A guitar string ends in a small brass ball, which has to catch under the top. A pin in the same hole keeps it there; players pull the pin to change the string.

Datum: face of the top, z = 0, on the hole's axis; mm.

- Through the bridge, up to z = 8.5, the hole tapers by 3 degrees included and is 5.5 across at the upper end.
- Through top and plate, down to z = -6, it is 5.7 straight.
- Ball: 3.8 across, 2.8 wide, lying crosswise under the plate on the saddle's side. String up to 1.35, its twisted end 2.1.
- The string leaves the hole toward the saddle, climbing at 33 degrees.
- It pulls with up to 170 N. The ball leans sideways on the pin with an estimated 50 to 70 N.
- Neighbouring pins are 10.4 away.
- 36,000 a year.

At 36,000 a year, a moulded pin is the cheap answer, and the taper that holds it also frees it from the mould. It follows the hole's 3 degrees but is 0.09 thicker, so it wedges in the bridge before it bottoms, and pulls out again.

The pin doesn't hold the string's pull: it pushes the ball aside, under the plate's edge. A groove toward the saddle, 2.6 wide at the tip, passes the 2.1 twisted end. The 2.8 ball can't enter it and leans on the groove's two lips. The pin first grips 1.7 above its drawn place, so the tip reaches z = -10.8 at least, and -12.5 when pressed fully home. Both are beyond the ball's lower side at -9.8.

The round head is 7.5 across, which leaves 2.9 between neighbours for a grip. Its centre stands at least 4.4 above the bridge, so the thickest string passes beneath. A small pocket in its crown thins the lump.

The pin is moulded in PA66 with 50% glass, because ABS is too weak for the ball's push. The pin is 0.43 clear of the plate's hole, so only the bridge holds it: 50 to 70 N, 7.9 below the bridge's underside, makes about 56 to 78 MPa at the groove's lips, and ABS yields at about 45. An ABS pin would bend for good until it leans on the plate's hole, and could crack. PA66 with 50% glass bears about 150 MPa when moist, so it springs back. The glass wears the mould, whose cavities are therefore of hardened steel.

The model, in CadQuery:

```python
"""Bridge pin, moulded in PA66 with 50% glass. z = 0 is the guitar's top; the groove faces the saddle."""

from math import radians, tan
import cadquery as cq

BRIDGE_H = 8.5
PIN_HEAD = 7.5
PIN_HEAD_Z = BRIDGE_H + 4.4
PIN_D, PIN_L, PIN_TAPER, PIN_GRIP = 5.5, 21, 3, 0.09  # the usual 3 degree pin; its hole passes a ball end of 4 x 3
GROOVE_W, GROOVE_FLOOR = 2.6, 0.1  # passes the low E's twisted end, 2.1 thick


def pin_radius(z):
    return PIN_D / 2 - (BRIDGE_H - z) * tan(radians(PIN_TAPER / 2))


tip, head, grip = BRIDGE_H - PIN_L, PIN_HEAD_Z, PIN_GRIP / 2

shank = (
    cq.Workplane("XZ")
    .polyline([(0, tip), (pin_radius(tip) + grip, tip), (pin_radius(head) + grip, head), (0, head)])
    .close()
    .revolve(360, (0, 0, 0), (0, 1, 0))
)
groove = (
    cq.Workplane("XY", origin=(0, GROOVE_FLOOR + PIN_D / 2, tip))
    .placeSketch(cq.Sketch().rect(GROOVE_W, PIN_D).vertices().fillet(1))
    .extrude(head - tip, taper=0.6)
)
ball = cq.Workplane("XY", origin=(0, 0, head)).sphere(PIN_HEAD / 2)

pocket = (
    cq.Workplane("XZ")
    .polyline([(0, head - 2), (0.9, head - 2), (1.1, head + 4), (0, head + 4)])
    .close()
    .revolve(360, (0, 0, 0), (0, 1, 0))
)

result = shank.cut(groove).union(ball).cut(pocket)
```
